- Insulates the rear end of a motor's stator stack, carries the coils' end turns and supports a connection board.
- Datum: the stack's end face, z = 0 on the shaft axis, z away from the iron.
- Stack: 70 mm bore; twelve teeth at 0°, 30° and so on, 10 mm wide from radius 37.6 to 53; three 3 mm holes at radius 54.5, at 0°, 120° and 240°.
- Slot liners stand 4 mm out of the iron, the creepage distance for 400 V.
- Coils: 0.75 mm wire wound straight onto each tooth, end turns 7.5 mm high, between radius 38 and 52.
- Board: 1.6 mm thick, underside at z = 15.5, with notches 4.6 mm wide down to radius 53, at the holes' angles.
- Housing bore outside: 118 mm. The rotor inside is 69 mm across.
- Winding heat up to 130 °C; flame-retardant. One per motor, 6,000 yearly.

Twelve saddles, their cheeks and the board's supports come out of one mould, in flame-retardant PBT with 30% glass. The parting line lies on the face against the iron.

A 2 mm plate covers the end face. On each tooth a crown rises to 5.5 mm: 4 mm for the liner that stands out, plus a 1.5 mm edge radius, so the wire turns round two of its diameters. The crowns are hollow underneath, with 1.8 mm walls, which avoids thick plastic.

Inner cheeks rise to 12.5 mm and hold all but the last 0.5 mm of the end turns. Outer cheeks rise to 15.5 mm, so their tops carry the board 2.5 mm above the wire. Three tabs, 4 mm wide and 3 mm high, enter the board's notches with 0.3 mm at each side and so centre and clock it.

Three tapered pegs, 2.7 mm at the root, find the stack's holes before winding. Walls that stand up lean 1° for release.

CAD program (CadQuery, mm):

```python
"""Rear insulator."""

import math
import cadquery as cq

SLOTS = 12
STATOR_BORE = 70
TOOTH_W, TOOTH_FOOT, TOOTH_ROOT = 10, 37.6, 53  # foot and root along the tooth
SLOT_MOUTH, SLOT_LIP, SLOT_R, SLOT_APEX_R = 2.5, 36.3, 0.8, 2
PEG_R = 54.5
PEG_D = 2.7
PEG_L = 3
INSULATOR_D, INSULATOR_BORE, INSULATOR_T = 115, 71, 2
OUTER_CHEEK, INNER_CHEEK = (54.1, 2, 22), (36.6, 1.8, 10.2)  # middle along the tooth, thickness, width
CHEEK_H, MOULD_DRAFT = 12.5, 1
BOARD_STAND, TAB_T, TAB_W, TAB_H = 15.5, 1.3, 4, 3
LINER_OUT = 4
CROWN_R, CROWN_WALL = 1.5, 1.8  # the wire turns round two of its diameters
CROWN_H = LINER_OUT + CROWN_R


def turn(point, degrees):
    """The point turned about the shaft; a third value, a corner's radius, stays."""
    c, s = math.cos(math.radians(degrees)), math.sin(math.radians(degrees))
    return (point[0] * c - point[1] * s, point[0] * s + point[1] * c, *point[2:])


def around(point, count, start=0):
    return [turn(point, start + 360 * k / count) for k in range(count)]


def lean(depth, degrees):
    return depth * math.tan(math.radians(degrees))


def per_slot(body, radius=0, start=0):
    """Copies of the body, one per slot, turned about the shaft."""
    shape = body.val()
    return cq.Workplane("XY").polarArray(radius, start, 360, SLOTS).eachpoint(lambda loc: shape.moved(loc))


PEGS = around((PEG_R, 0), 3)
HALF_PITCH = 180 / SLOTS


def slot_corners():
    """One slot about +x, from its mouth inside the bore round to the mouth again."""
    foot, root = turn((TOOTH_FOOT, TOOTH_W / 2), -HALF_PITCH), turn((TOOTH_ROOT, TOOTH_W / 2, SLOT_R), -HALF_PITCH)
    side = [(STATOR_BORE / 2 - 1, -SLOT_MOUTH / 2), (SLOT_LIP, -SLOT_MOUTH / 2, SLOT_R / 2), (*foot, SLOT_R), root]
    return [*side, (TOOTH_ROOT / math.cos(math.radians(HALF_PITCH)), 0, SLOT_APEX_R), *[(c[0], -c[1], *c[2:]) for c in side[::-1]]]


def slotted_ring(outside, bore, thick):
    corners = slot_corners()
    slot = cq.Workplane("XY").polyline([c[:2] for c in corners]).close().extrude(thick)
    for x, y, radius in (c for c in corners if len(c) == 3):
        slot = slot.edges(cq.selectors.NearestToPointSelector((x, y, thick / 2))).fillet(radius)
    ring = cq.Workplane("XY").circle(outside / 2).circle(bore / 2).extrude(thick)
    return ring.cut(per_slot(slot, start=HALF_PITCH))


def cheeks(middle, thick, width, top):
    return (
        cq.Workplane("XY", origin=(0, 0, INSULATOR_T))
        .polarArray(middle, 0, 360, SLOTS)
        .rect(thick, width)
        .extrude(top - INSULATOR_T, taper=MOULD_DRAFT)
    )


def crown():
    """The rounded saddle on one tooth's end, about +x, over which the wire turns."""
    half, top = TOOTH_W / 2, TOOTH_W / 2 - lean(CROWN_H - INSULATOR_T, MOULD_DRAFT)
    return (
        cq.Workplane("YZ", origin=(INNER_CHEEK[0], 0, 0))
        .polyline([(-half, INSULATOR_T), (half, INSULATOR_T), (top, CROWN_H), (-top, CROWN_H)])
        .close()
        .extrude(OUTER_CHEEK[0] - INNER_CHEEK[0])
        .edges("|X and >Z")
        .fillet(CROWN_R)
    )


def end_insulator(height):
    """It covers the stack's end face, z = 0; its crowns carry each coil's end turns, and its cheeks hold them."""
    outline = (
        cq.Sketch()
        .rect(TOOTH_ROOT - TOOTH_FOOT - 1, TOOTH_W - 2 * CROWN_WALL)
        .vertices()
        .fillet(SLOT_R)
    )
    hollow = cq.Workplane("XY").placeSketch(outline).extrude(CROWN_H - CROWN_WALL, taper=MOULD_DRAFT)  # under the crowns
    peg = cq.Solid.makeCone(PEG_D / 2 - 0.2, PEG_D / 2, PEG_L, cq.Vector(0, 0, -PEG_L))
    return (
        slotted_ring(INSULATOR_D, INSULATOR_BORE, INSULATOR_T)
        .union(per_slot(crown()))
        .cut(per_slot(hollow, radius=(TOOTH_FOOT + TOOTH_ROOT) / 2))
        .union(cheeks(*OUTER_CHEEK, height))
        .union(cheeks(*INNER_CHEEK, CHEEK_H))
        .union(cq.Workplane("XY").pushPoints(PEGS).eachpoint(lambda loc: peg.moved(loc)))
    )


# three tabs centre and clock the board
tabs = (
    cq.Workplane("XY", origin=(0, 0, BOARD_STAND))
    .polarArray(OUTER_CHEEK[0], 0, 360, 3)
    .rect(TAB_T, TAB_W)
    .extrude(TAB_H, taper=MOULD_DRAFT)
)

result = end_insulator(BOARD_STAND).union(tabs)
```
